A child's prosthetic hand locks into its forearm by twenty 3.5 mm steel balls, and this part keeps them in place. Measured from its forearm end, the ball centres lie at 6.4 mm; the forearm's bore takes 36 mm, and the balls must stand 0.3 to 0.4 mm beyond that without falling out, pushed from inside by a core of 29.7 mm diameter. The hand hangs in the part and turns in it by hand: its end plate is 34.2 mm across up to 1.6 mm, then 32.5 mm up to 2.6 mm. A ring with a 36.1 mm seat from 10.6 to 12.4 mm centres the other end and closes it. A push on the knuckles tips the hand with 13 N m. Expect sweat and sand; 150 are needed a year.

The balls decide the wall. I drill twenty straight holes of 3.3 mm, smaller than the ball, through a wall of 0.7 mm. A ball put in from inside then jams with about 0.4 mm standing out, so no lip has to be rolled over.

The hand hangs on an inner ledge with a 32.6 mm bore, from 1.65 to 2.6 mm. It clears the 32.5 mm journal and overlaps the 34.2 mm plate by 0.8 mm all round. The 13 N m acts across about 33 mm, so one side takes some 390 N; over a quarter of the rim that is 390 / (26 x 0.95) = 16 MPa in shear.

The part is turned from stainless 303 tube from both ends, since the ledge closes the bore to a single tool, and the holes are drilled in an indexing jig. Its length of 12.4 mm fills the seat of the ring above. Both outer edges are bevelled 0.3 mm, to enter the forearm and the ring.

The model, in CadQuery:

```python
"""Ball cage."""

import cadquery as cq

LEAD_IN = 0.3
CAGE_D, CAGE_WALL, CAGE_H = 36, 0.7, 12.4
LEDGE_D, LEDGE_Z, LEDGE_TOP = 32.6, 1.65, 2.6  # the hand hangs on this ledge of the cage
BALLS = 20
BALL_HOLE = 3.3
BALL_Z = 6.4


def turned(*profile):
    """Revolves (radius, z) points about z."""
    return cq.Workplane("XZ").polyline(profile).close().revolve(360, (0, 0), (0, 1))


out, inside = CAGE_D / 2, CAGE_D / 2 - CAGE_WALL
cage = turned((inside, 0), (out - LEAD_IN, 0), (out, LEAD_IN), (out, CAGE_H - LEAD_IN), (out - LEAD_IN, CAGE_H), (inside, CAGE_H),
              (inside, LEDGE_TOP), (LEDGE_D / 2, LEDGE_TOP), (LEDGE_D / 2, LEDGE_Z), (inside, LEDGE_Z))

hole = cq.Workplane("YZ", origin=(inside - 1, 0, BALL_Z)).circle(BALL_HOLE / 2).extrude(2)
for k in range(BALLS):
    cage = cage.cut(hole.rotate((0, 0, 0), (0, 0, 1), 360 * k / BALLS))

result = cage
```
